Job: the cap that a person slaps to stop a garden robot. It must work wherever it is hit.

Datum: the button's centre in the panel's face, z outward, y across the machine, x up the panel's 15 degree slope. All in mm.

- The bezel guides it in an oval hole, 26.5 along x by 52.5 along y, from z = -6 to -1.5. The hole's underside at z = -6 is the upper stop.
- Two switches lie beneath at y = ±14, under rubber domes whose free tops are at z = -8.6. The domes push the cap up. A plunger starts to move once its dome is pressed to -8.9, trips 0.5 later and is at its end after 1.4.
- A silicone rubber mat, 1.2 thick on a firm backing, lies with its top at z = -12.8, near y = ±22. The switches must not take the blow.
- Sun, rain, bare or gloved hands.
- 30,000 a year.

A hit at one end must still trip a switch, and a hard slap must not crush one. I make a hollow oval cap, 26 x 52 mm, with two cross-shaped stems at y = ±14 that end at z = -8.9. They hold each dome pressed by 0.3 mm, so the cap doesn't rattle.

Two legs near the ends stop at z = -12. They land on the mat after 0.8 mm, 0.6 mm before a plunger reaches its end. Pressed at its very end, the cap moves the nearer switch by about 0.64 mm before the leg lands, and pressed at a long side by about 0.58, still more than the 0.5 it needs.

They land so early, and on broad feet, because the mat is soft. About 3 N on a foot of 4 x 2.2 mm squeezes it by 0.1 mm, so small legs that land only 0.1 mm before the plungers' end leave them much of the blow. Each foot is therefore 11 mm wide along x and covers about 31 mm². Of the 0.6 mm left to the plungers' end, a 200 N slap uses about 0.45 in the mat and 0.1 in the bending of the cap.

A straight leg of that width runs into the oval's end wall. So each leg bends in a bow round its dome and stays about 1 mm clear of the wall, for the mould's steel; only a rib in its middle ties it to the wall.

A flange standing out 1.6 mm catches under the guide and keeps the cap in. The top is 4.5 mm proud at the middle and tilted 6 degrees against the panel, so it lies closer to level under the hand.

ASA keeps its colour in the sun. The outer wall narrows upward from the flange, stems and legs narrow downward, so the mould simply opens and shuts, and the gate hides on the flange. The legs are thicker than the 2 mm top, which gets a fine texture to hide the sink marks over them.

CAD program (CadQuery, mm):

```python
"""Stop button."""

import math
import cadquery as cq

DRAFT = 1
PANEL_BOARD_Z = -14
STOP_BUTTON, BUTTON_TILT = (31, 26, 52, 4.5), 6  # x, length, width, height; its top lies nearer level than the panel
BUTTON_FLANGE_Z, BUTTON_TRAVEL = -6, 0.8  # BUTTON_TRAVEL: until the legs land
STEMS_Y, LEGS_Y = (14, -14), (22, -22)  # a switch under each stem
SWITCH_H = 2.9
SWITCH_TRAVEL = 1.4
MAT_T = 1.2
DOME_T = 0.8


def tan(degrees):
    return math.tan(math.radians(degrees))


def gusset(start, end, z0, z1, thick=2.2):
    """A rib along X from start to end at z0, drafted toward z1."""
    slim = abs(z1 - z0) * tan(0.6)
    return (
        cq.Workplane("XY", origin=((start + end) / 2, 0, z0))
        .rect(end - start, thick)
        .workplane(offset=z1 - z0)
        .rect(end - start - 2 * slim, thick - 2 * slim)
        .loft()
    )


def oval_post(button, grow, z0, z1, draft=DRAFT):
    _, length, width, _ = button
    end_grow = grow - abs(z1 - z0) * tan(draft)
    return (
        cq.Workplane("XY", origin=(0, 0, z0))
        .ellipse(length / 2 + grow, width / 2 + grow)
        .workplane(offset=z1 - z0)
        .ellipse(length / 2 + end_grow, width / 2 + end_grow)
        .loft()
    )


def above_tilt(z):
    """All that lies above the button's tilted top, laid through z on the axis."""
    return (
        cq.Workplane("XY")
        .box(100, 100, 50, centered=(True, True, False))
        .rotate((0, 0, 0), (0, 1, 0), BUTTON_TILT)
        .translate((0, 0, z))
    )


STEM_Z = PANEL_BOARD_Z + SWITCH_H + SWITCH_TRAVEL + DOME_T


def button_cap(button):
    """Its legs land on the key mat before a switch is pushed home. Pressed at its very end, the stop cap still moves the nearer switch by 0.64 mm."""
    _, length, width, top = button
    foot = PANEL_BOARD_Z + MAT_T + BUTTON_TRAVEL

    part = (
        oval_post(button, 0, BUTTON_FLANGE_Z, top + 3, 2)
        .cut(above_tilt(top))
        .faces(">Z")
        .edges()
        .fillet(1)
    )
    part = part.union(oval_post(button, 1.6, BUTTON_FLANGE_Z - 1.5, BUTTON_FLANGE_Z))
    part = part.cut(oval_post(button, -1.4, BUTTON_FLANGE_Z - 2, top, 1.5).cut(above_tilt(top - 2)))

    stem_rib = gusset(-2, 2, top - 1.2, STEM_Z, thick=1.6)
    stem = stem_rib.union(stem_rib.rotate((0, 0, 0), (0, 0, 1), 90))
    for y in STEMS_Y:
        part = part.union(stem.translate((0, y, 0)))

    for y in LEGS_Y:
        leg = gusset(abs(y) - 1.5, width / 2 - 1.2, top - 1.2, foot, thick=2.5)
        part = part.union(leg.rotate((0, 0, 0), (0, 0, 1), math.copysign(90, y)))

    # broadens each leg in a bow round its dome, 1 mm clear of the wall for the mould's steel
    bows = (
        gusset(-5.66, 5.66, top - 1.2, foot, thick=width)
        .intersect(oval_post(button, -2.65, top, foot - 1, 0.6))
        .cut(cq.Workplane("XY").box(length, 2 * STEMS_Y[0], 40))
    )
    for y in STEMS_Y:
        room = cq.Solid.makeCone(6.33, 6.03, 30, pnt=cq.Vector(0, y, -15))  # room for the dome
        bows = bows.cut(cq.Workplane(obj=room))
    return part.union(bows)


result = button_cap(STOP_BUTTON)
```
